Beside the left hip of a standing figure, a curved armour plate continues the line of the thigh upward past the pelvis. Nothing up there can hold it: its only support is the leg's post, 30 mm square, lower down inside the thigh.

Take the hip point on the post's axis as datum. The post has 4.5 mm holes from side to side at 100 and 122 mm below it. M4 × 45 screws enter from outside and end in 8 mm inserts in a liner on the post's inner face. The thigh's shells are fitted afterwards. Their upper edge falls from 11 mm below datum near the axis to about 88 mm below at the outer side.

The styled surface lies 81 mm outward at 45 mm below datum, 77 at 15 above, 68 at 65 and 55 at 115. The plate should end less than 160 mm above datum. It carries only its own weight and a cleaner's hand. Fifty a year.

The visible plate and its hidden support are one print in PA12. Two pieces would need a joint just where the plate is in view.

The plate is a 3 mm shell on the styled surface, ending nearly 150 mm above the hip. From it an 18 mm wide stem runs down and inward, under the thigh's upper edge, to the post's outer face. Both screws go through the stem's foot, 22 mm apart, so the plate can't swing about one of them.

Each head bears on a 7 mm floor at the bottom of a 7.8 mm well: 7 + 30 + 8 mm uses the 45 mm screw fully. The wells open outward below the plate. A key reaches them before the thigh's shells go on, and afterwards they are covered.

The lower edge slopes with the thigh's and stays some 12 mm or more above it, so the two painted parts never touch. The outside is painted silver.

The part in CadQuery (millimetres):

```python
"""Left hip wing."""

import math
import cadquery as cq

LEG_WALL = 3
THREAD = {2: (0.4, 2.4, 4.4, 3.8, 1.5), 3: (0.5, 3.4, 6.8, 5.5, 2.5), 4: (0.7, 4.5, 9.1, 7, 3), 5: (0.8, 5.5, 11.3, 8.5, 4),
          6: (1.0, 6.6, 13.5, 10, 5), 8: (1.25, 9, 18, 13, 6), 10: (1.5, 11, 22.5, 16, 8)}
POST = 30
WING_SCREWS = (-100, -122)
BOSS_FLOOR = 7
THIGH = [(-400, -51, 39, -60, 44, 2.3), (-330, -51, 37, -64, 38, 2.3), (-270, -54, 42, -72, 36, 2.2), (-195, -63, 59, -88, 44, 2.2),
         (-110, -75, 77, -99, 58, 2.2), (-45, -72, 81, -98, 62, 2.2), (15, -64, 77, -94, 62, 2.3), (65, -54, 68, -87, 56, 2.4),
         (115, -41, 55, -78, 46, 2.6), (160, -26, 38, -68, 34, 2.8)]


def stations(rows, count):
    """Rows at even steps, on curves that pass through the given ones and never overshoot them."""
    flat = [(*r, (r[3] + r[4]) / 2) for r in rows]
    steps = [math.hypot(b[0] - a[0], max(abs(v - u) for u, v in zip(a[1:5], b[1:5]))) for a, b in zip(flat, flat[1:])]
    rates = [[(v - u) / h for u, v in zip(a, b)] for a, b, h in zip(flat, flat[1:], steps)]
    slopes = [rates[0], *([2 * p * q / (p + q) if p * q > 0 else 0 for p, q in zip(a, b)] for a, b in zip(rates, rates[1:])), rates[-1]]
    out = []
    for i in range(count):
        s, k = i * sum(steps) / (count - 1), 0
        while k < len(steps) - 1 and s > steps[k]:
            s, k = s - steps[k], k + 1
        t, h = s / steps[k], steps[k]
        out.append([(1 + 2 * t) * (1 - t) ** 2 * a + t * (1 - t) ** 2 * h * p + t * t * (3 - 2 * t) * b + t * t * (t - 1) * h * q
                    for a, b, p, q in zip(flat[k], flat[k + 1], slopes[k], slopes[k + 1])])
    return out


def inset(rows, wall):
    """The same stations, one wall further in."""
    out = []
    for k, row in enumerate(rows):
        a, b = rows[max(k - 1, 0)], rows[min(k + 1, len(rows) - 1)]
        leans = [math.atan2((b[i] - a[i]) * (-1) ** i, b[0] - a[0]) for i in range(1, 5)]
        rise = wall * math.sin(min(leans, key=abs) if min(leans) * max(leans) > 0 else 0)
        sides = [row[i] - (-1) ** i * (wall - rise * math.sin(lean)) / math.cos(lean) for i, lean in enumerate(leans, 1)]
        out.append([row[0] + rise, *sides, *row[5:]])
    return out


def sculpt(rows, wall=0, count=20, around=28):
    """A smooth solid through rows; with a wall, the room inside it."""
    wires = []
    for z, x0, x1, y0, y1, n, mid in inset(stations(rows, count), wall):
        points = []
        for k in range(around):
            t = math.tau * k / around
            s, c = math.sin(t), math.cos(t)
            r = (abs(s) ** n + abs(c) ** n) ** (-1 / n)
            points.append(cq.Vector((x0 + x1) / 2 - (x1 - x0) / 2 * r * s, mid + (y1 - mid if c > 0 else mid - y0) * r * c, z))
        spline = cq.Edge.makeSpline(points, periodic=True, parameters=[float(k) for k in range(around + 1)])
        wires.append(cq.Wire.assembleEdges([spline]))
    return cq.Workplane(obj=cq.Solid.makeLoft(wires))


def make_left_hip_wing():
    edge = (
        cq.Workplane("XZ")
        .polyline([(12, 6), (95, -94), (110, -94), (110, 150), (31, 146), (26, 70)])
        .close()
        .extrude(120, both=True)
        .edges("|Y")
        .edges(cq.selectors.NearestToPointSelector((26, 0, 70)))
        .fillet(200)
    )
    stem = (
        cq.Workplane("XZ")
        .polyline([(POST / 2, WING_SCREWS[1] - 8), (30, WING_SCREWS[1] - 8), (68, -82), (68, -62),
                   (100, -62), (100, 30), (46, -50), (POST / 2, WING_SCREWS[0] + 10)])
        .close()
        .extrude(9, both=True)
    )
    wing = sculpt(THIGH).intersect(edge.union(stem, clean=False), clean=False)
    # the stem reaches down inside the thigh to the post
    wing = wing.cut(sculpt(THIGH, LEG_WALL).cut(stem, clean=False), clean=False)

    # each screw's way through the boss, and the well for its head above the floor
    screws = [(0, z) for z in WING_SCREWS]
    ways = (
        cq.Workplane("YZ", origin=(POST / 2 - 1, 0, 0))
        .pushPoints(screws)
        .circle(THREAD[4][1] / 2)
        .extrude(BOSS_FLOOR + 1)
    )
    wells = (
        cq.Workplane("YZ", origin=(POST / 2 + BOSS_FLOOR, 0, 0))
        .pushPoints(screws)
        .circle((THREAD[4][3] + 0.8) / 2)
        .extrude(90 - BOSS_FLOOR)
    )
    return wing.cut(ways, clean=False).cut(wells, clean=False)


result = make_left_hip_wing()
```
